Part: the barrier at the left and right of a changing surface, which stops a rolling child and also holds up the surface's front overhang.

- Datum: its lower front corner. The chest that carries it begins 100 mm back.
- Screws come up from below on its centreline: 4 mm ones 25, 50, 75 and 655 mm back, which enter 28 to 31 mm, and 3 mm ones 200, 360 and 520 mm back, which enter 17.5 mm.
- A rear barrier crosses behind it, 698 mm back, with an 8 mm dowel 22 mm up and a 4 mm screw 52 mm up that enters 28 mm.
- Height: at least 65 mm, except for rounding at the front, where the parent's arms pass.
- Load: 100 N down at the front end.
- 4,000 a year, two to each product; one shape for both sides is preferred.

One board serves left and right, because every hole lies on the middle of its thickness. It is MDF, 698 x 75 x 22 mm, routed to outline, edge-bored and lacquered.

As a lever over the chest's edge it sees 100 N x 100 mm / (22 x 75² / 6), 0.5 MPa, so strength doesn't set the section. The height gives 10 mm over the 65 mm asked. The thickness leaves over 9 mm of board on each side of a 2.8 mm pilot, which guards against splitting when the screws go into the edge.

The upper front corner has a 40 mm radius, where the arms pass. The barrier drops below 65 mm only in about the first 14 mm. All long edges are rounded to 1 mm.

At the rear end a dowel hole, 20.5 mm deep, sets the height of the joint, and the screw above it pulls the corner together.

The part in OpenSCAD (millimetres):

```openscad
/*
Side barrier, laid flat: x runs back and y up from the middle of one broad face, and the board lies below z = 0.

Places named _Y and _Z are the chest's: back from its front, and up from the floor.
*/

$fn = 96;

HEIGHT = 930;
BOARD = 16;  // carcass and drawers
THICK = 22;  // frame and changing top
EDGE_R = 1;  // on the faces that a hand meets
TRAY_D = 720;
LEAF_D = 100;
BARRIER_H = 75;
NOSE_R = 40;
DECK_T = 3;
DOWEL_D = 8;
DOWEL_L = 30;
DOWEL_IN_FACE = 10;
EDGE_ROOM = 0.5;
LONG = [4, 50];
SMALL = [3, 20];
PILOT = 0.7;
TIP_ROOM = 1;
HEAD_SUNK = 0.5;
FRONT_LEAF_Y = [-75, -50, -25];
DECK_SCREW_Y = [100, 260, 420];
REAR_LEAF_Y = 555;
BARRIER_DOWEL_Z = 955;
CORNER_SCREW_Z = 985;
UNDER_TOP = HEIGHT - BOARD;
ON_DECK = HEIGHT + DECK_T;
BARRIER_L = TRAY_D - THICK;

// the barrier's middle in the chest
MID_Y = BARRIER_L / 2 - LEAF_D;
MID_Z = ON_DECK + BARRIER_H / 2;

eps = 0.01;

module bore(spots, d, depth) {
    for (p = spots)
        translate([p[0], p[1], -depth])
            cylinder(d = d, h = depth + eps);
}

// Pilot holes for screws that pass through `outside` before the barrier.
module pilots(spots, screw, outside) {
    bore(spots, PILOT * screw[0], screw[1] + TIP_ROOM - outside);
}

function under(ys) = [for (y = ys) [y - MID_Y, -THICK / 2]];

module underside() {
    translate([0, -BARRIER_H / 2, 0]) rotate([90, 0, 0]) children();
}

module rear_end() {
    translate([BARRIER_L / 2, 0, 0]) rotate([90, 0, 90]) children();
}

module outline() {
    translate([-BARRIER_L / 2, -BARRIER_H / 2])
        intersection() {
            square([BARRIER_L, BARRIER_H]);
            hull() {
                square([BARRIER_L, BARRIER_H - NOSE_R]);
                translate([NOSE_R, 0]) square([BARRIER_L - NOSE_R, BARRIER_H]);
                translate([NOSE_R, BARRIER_H - NOSE_R]) circle(NOSE_R, $fn = 192);
            }
        }
}

// The outline shrinks towards both broad faces along a quarter circle.
module board() {
    steps = $fn / 4;
    translate([0, 0, -THICK / 2])
        hull()
            for (i = [0 : steps]) {
                a = 90 * i / steps;
                linear_extrude(height = THICK - 2 * EDGE_R * (1 - sin(a)), center = true)
                    offset(delta = -EDGE_R * (1 - cos(a)))
                        outline();
            }
}

module barrier() {
    difference() {
        board();
        rear_end() bore([[BARRIER_DOWEL_Z - MID_Z, -THICK / 2]], DOWEL_D, DOWEL_L - DOWEL_IN_FACE + EDGE_ROOM);
        underside() pilots(under(FRONT_LEAF_Y), LONG, THICK);
        underside() pilots(under([REAR_LEAF_Y]), LONG, ON_DECK - UNDER_TOP);
        rear_end() pilots([[CORNER_SCREW_Z - MID_Z, -THICK / 2]], LONG, THICK);
        underside() pilots(under(DECK_SCREW_Y), SMALL, DECK_T - HEAD_SUNK);  // sunk, to spare the chest's top
    }
}

barrier();
```
